- Closes a fluid tank and carries two pumps and their fittings.
- Datum: tank's middle, x forward, y left to right.
- Rim: 480 x 384 outside, gasketed. M6 threads at y ±182, x −200 to 200 every 100; and at x ±230, y −100, 0, 100.
- Main pump at (−70, 30): 139 across its ears, with a 28 nose beside it at (−153, 30). Both pass through together. Its flange is 216, on six M6 studs welded to the lid on a 190 circle, the first 30° from x.
- Transfer pump at (155, 75): 58 across, flange 100, on four M5 studs welded to the lid on an 84 circle, the first 45° from x.
- Screwed in: M32 x 1.5 at (−25, −120), (155, −12) and (60, 135); G 3/8 at (55, 75); G 1/4 at (−110, −105).
- A 38 x 1.5 filler pipe, leaning back at 45°, meets the top at (−163, −146).
- Loads: 6 kPa of gas below; the main pump pulls up with 585 N.
- Fluid down to −20 °C, no rust.
- 400 a year.

The screwed fittings set the thickness. In 4.76 plate, M32 x 1.5 gets 3.2 turns and G 1/4 gets 3.6. The fittings see only 6 kPa, so this is enough, and no bosses have to be welded on. A 2.28 sheet would leave 1.5 turns.

The material is 304, laser-cut, tapped and passivated.

The main pump's opening is a keyhole: a 140 circle with a 32 slot toward the nose. It leaves 2 round the nose but only 0.5 at the pump's ears, so the pump lifts out with its outlet attached only if it hangs dead true. Before the lid is cut, the circle must grow to 143, and with it the same circle in the gasket and in the main tank's cover below, which the pump also passes: that leaves 2 at the ears too, and the 216 flange still covers it. The model below still has the 140 circle. The transfer pump gets a 64 hole. Welded studs hold both pumps, so that no bolt hole passes their gaskets. The filler's hole is 34, just under the pipe's 35 bore, so the pipe stands wholly on metal.

Sixteen 6.6 holes match the rim. Gas on 435 x 339 lifts with about 890 N. With the pump's 585 N, each screw takes 92 N on average. Screws 100 apart are there to squeeze the gasket evenly.

The model, in build123d:

```python
"""Tank lid. z = 0 is its underside; x = 0 lies 180 in front of the tank's middle."""

from build123d import *

X, Y, Z = Vector(1, 0, 0), Vector(0, 1, 0), Vector(0, 0, 1)
SIDES = (-1, 1)  # left (-y) and right (+y)
CUT, UPRIGHT = Mode.SUBTRACT, (Align.CENTER, Align.CENTER, Align.MIN)
T_PLATE = 4.76
T_HEAVY = 6.35
CLEAR = {3: 3.4, 4: 4.5, 5: 5.5, 6: 6.6, 8: 9}
G_3_8 = (16.66, 1.337)
G_1_4 = (13.16, 1.337)
FLOAT_THREAD = (32, 1.5)
FILL_Y = -146
CAP_TOP = (-606, 897)
FILL_TUBE = (38, 1.5)
SUB_X = (-400, 40)
SUB_Y = 172
SUB_Z = (225, 620.4)
RIM_W = 20
LID_GASKET = (3, 2.5)
RIM_TOP = SUB_Z[1] + T_HEAVY
LID_Z = RIM_TOP + LID_GASKET[1]
LID_TOP = LID_Z + T_PLATE
PUMP_AT, TRANSFER_AT, FUSE_AT, RELIEF_AT = (-250, 30), (-25, 75), (-290, -105), (-120, 135)
MAIN_FLOAT_AT = (-205, -120)
SUB_FLOAT_AT = (-25, -12)
TRANSFER_SPOUT_X = -125
PUMP_HOLE = 140
PUMP_LEG = 83
LEG_SLOT = 32
TRANSFER_HOLE = 64
LID_BOLTS = [(x, s * (SUB_Y + RIM_W / 2)) for x in range(-380, 21, 100) for s in SIDES]
LID_BOLTS += [(x, y) for x in (SUB_X[0] - RIM_W / 2, SUB_X[1] + RIM_W / 2) for y in (-100, 0, 100)]
FILL_FOOT = Vector(sum(CAP_TOP) - LID_TOP, FILL_Y, LID_TOP)


def at(point, way=Z, across=None):
    """A place whose z runs along way and whose x runs along across."""
    way = Vector(way)
    return Plane(Vector(point), across or (Y if abs(way.X) > 0.5 and not way.Y else X if not way.X else Z), way).location


def slab(width, height, zs, centre=(0, 0), corner=0, mode=Mode.ADD):
    """A rectangle about a centre, between two heights."""
    with BuildSketch(Plane.XY.offset(zs[0])) as outline, Locations(centre):
        RectangleRounded(width, height, corner) if corner else Rectangle(width, height)
    extrude(outline.sketch, zs[1] - zs[0], mode=mode)


def rods(d, starts, way, length, mode=Mode.ADD):
    """Cylinders that run from each start along way."""
    with Locations(*(at(start, way) for start in starts)):
        Cylinder(d / 2, length, align=UPRIGHT, mode=mode)


def holes(d, starts, way, depth):
    rods(d, starts, way, depth, CUT)


def pierce(d, places, zs):
    """Holes along z between two heights."""
    holes(d, [(x, y, zs[0]) for x, y in places], Z, zs[1] - zs[0])


def bore_of(tube):
    return tube[0] - 2 * tube[1]


SUB_L = SUB_X[1] - SUB_X[0]
SUB_MID = (sum(SUB_X) / 2, 0)


def pump_opening(centre, thickness):
    """A keyhole that passes the stages and the leg beside them."""
    with BuildSketch() as keyhole, Locations(centre):
        Circle(PUMP_HOLE / 2)
        with Locations((-PUMP_LEG / 2, 0)):
            SlotCenterToCenter(PUMP_LEG, LEG_SLOT)
    extrude(keyhole.sketch, thickness, mode=CUT)


with BuildPart() as lid:
    slab(SUB_L + 2 * RIM_W, 2 * (SUB_Y + RIM_W), (0, T_PLATE), SUB_MID, 8)
    pump_opening(PUMP_AT, T_PLATE)
    for d, places in (
        (CLEAR[6], LID_BOLTS),
        (bore_of(FILL_TUBE) - 1, [(FILL_FOOT.X, FILL_Y)]),
        (TRANSFER_HOLE, [TRANSFER_AT]),
        (FLOAT_THREAD[0], [MAIN_FLOAT_AT, SUB_FLOAT_AT, RELIEF_AT]),
        (G_3_8[0], [(TRANSFER_SPOUT_X, TRANSFER_AT[1])]),
        (G_1_4[0], [FUSE_AT]),
    ):
        pierce(d, places, (0, T_PLATE))

result = lid.part
```
